- Carries one rear castor of an indoor delivery robot. One is needed on each side, 4,000 a year.
- Datum: the floor midway between the drive wheels; x outward, y rearward, z up.
- Castor: swivel axis at x 136, y 162. Its mounting plate bears from below at z 85, with M6 bolts on a 45 x 45 mm square.
- Frame: hexagon posts, 13 mm across flats with M6 threads, meet the part from above and below at (190, 104), (84, 210) and (90, 100).
- Keep clear of the tyre (x 147 to 193, back to y 83), the battery housing (out to x 68), a steel panel at y 228 and the outer skin at x 215, whose rear corner is rounded to a radius of 77 mm about (138, 165).
- Load: 400 N upward at the castor. This covers its 110 N share of the loaded robot, braking and thresholds.
- Dry indoor use. No press dies are available.

The castor's axis lies almost on the line between two of the posts, 150 mm apart, and the third post stops the plate from tipping. A flat plate is therefore enough, without flanges or ribs.

I cut it by laser from 6 mm mild steel and powder-coat it. At midspan the bending moment is 400 x 150 / 4 = 15,000 N mm. The section there, less two bolt holes, is about 120 mm wide, so the stress is 15,000 / (120 x 6² / 6) = 21 N/mm².

The outline follows its neighbours. The front edge runs from y 90 to 96 and stays about 11 mm behind the tyre. The inner edge at x 75 leaves 7 mm to the battery housing, and the outer rear corner is cut off inside the skin. Corners have a radius of 8 mm.

All seven holes are plain 6.6 mm clearance holes. With no thread or countersink the plate has no top or bottom, so the same piece turned over serves the other side.

CAD program (FreeCAD, mm):

```python
"""Caster bridge. The right one; the left one is the same plate, turned over."""

import FreeCAD as App
import Part
from FreeCAD import Vector

BRIDGE_T = 6
CASTER_X = 136
CASTER_YS = (-174, 162)
CASTER_H = 85
CASTER_BOLTS = 45
REAR_SPACERS = [(190, 104), (84, 210), (90, 100)]
SIDES = (1, -1)
CLEAR = {3: 3.4, 4: 4.5, 5: 5.5, 6: 6.6, 2.9: 3.4, 4.2: 4.5, 4.8: 5.5}  # clearance holes


def grid(a, b):
    return [(u * a / 2, v * b / 2) for u in SIDES for v in SIDES]


def holes(points, d, depth, z):
    """Cylinders to cut at the points, from z upwards."""
    return [Part.makeCylinder(d / 2, depth, Vector(x, y, z)) for x, y in points]


def profile(points, z):
    """A polygon face at height z."""
    corners = [Vector(x, y, z) for x, y in points]
    return Part.Face(Part.makePolygon(corners + corners[:1]))


CASTER_SCREWS = [(CASTER_X + x, CASTER_YS[1] + y) for x, y in grid(CASTER_BOLTS, CASTER_BOLTS)]
BRIDGE_OUTLINE = [(200, 96), (200, 165), (165, 200), (100, 220), (75, 220), (75, 90)]  # its front edge clears the tyre

plate = profile(BRIDGE_OUTLINE, CASTER_H).extrude(Vector(0, 0, BRIDGE_T))
plate = plate.makeFillet(8, [e for e in plate.Edges if e.BoundBox.ZLength > BRIDGE_T / 2])
plate = plate.cut(holes(CASTER_SCREWS + REAR_SPACERS, CLEAR[6], BRIDGE_T, CASTER_H))

result = plate
Part.show(result)
```
